- Gives the open end of a tubular grab handle something to be screwed to. Each handle has two ends.
- Tube: 304 stainless, 25 mm outside, 1.5 mm wall, cut square. Its bend begins 9.5 mm from the end face. It stands on a flat ring, and the joint must look clean.
- An M6 x 16 screw comes from inside the cabinet; 10.2 mm of it reaches past the tube's end face.
- Worst load: 200 N down on one end of the handle, 57.5 mm out from the tube's end face.
- Outdoors, often wet.
- Two handles per product: 6,000 inserts a year.

Under 200 N the tube tips about its lower edge, 12.5 mm from the screw. The screw pulls with 200 x 57.5 / 12.5 = 920 N, and the insert must pass that into the tube.

I turn a 9 mm long plug from 304 stainless, the tube's own metal, and weld it in. At 21.9 mm it slides into a 22 mm bore. Stock tube varies by more than that 0.1 mm, in its wall and at its seam, so once the tube is bent each end is reamed to 22 mm for the plug's length. The outer edge has a 1.5 mm chamfer, which makes a groove for the weld. Dressed flush, the weld leaves the end flat on its ring with nothing to see. Its throat of about 1 mm, round 69 mm of edge, is stressed to some 13 MPa.

The M6 thread runs right through. Nine millimetres is one and a half diameters of engagement, and the screw's last 1.2 mm runs free into the tube, so it can't bottom before it clamps.

CAD program (CadQuery, mm):

```python
"""Handle insert."""

import cadquery as cq

result = (
    cq.Workplane("XZ")
    .polyline([(3, 0), (9.45, 0), (10.95, 1.5), (10.95, 9), (3, 9)])  # the chamfer takes the weld, which is dressed flush
    .close()
    .revolve(360, (0, 0, 0), (0, 1, 0))
)
```
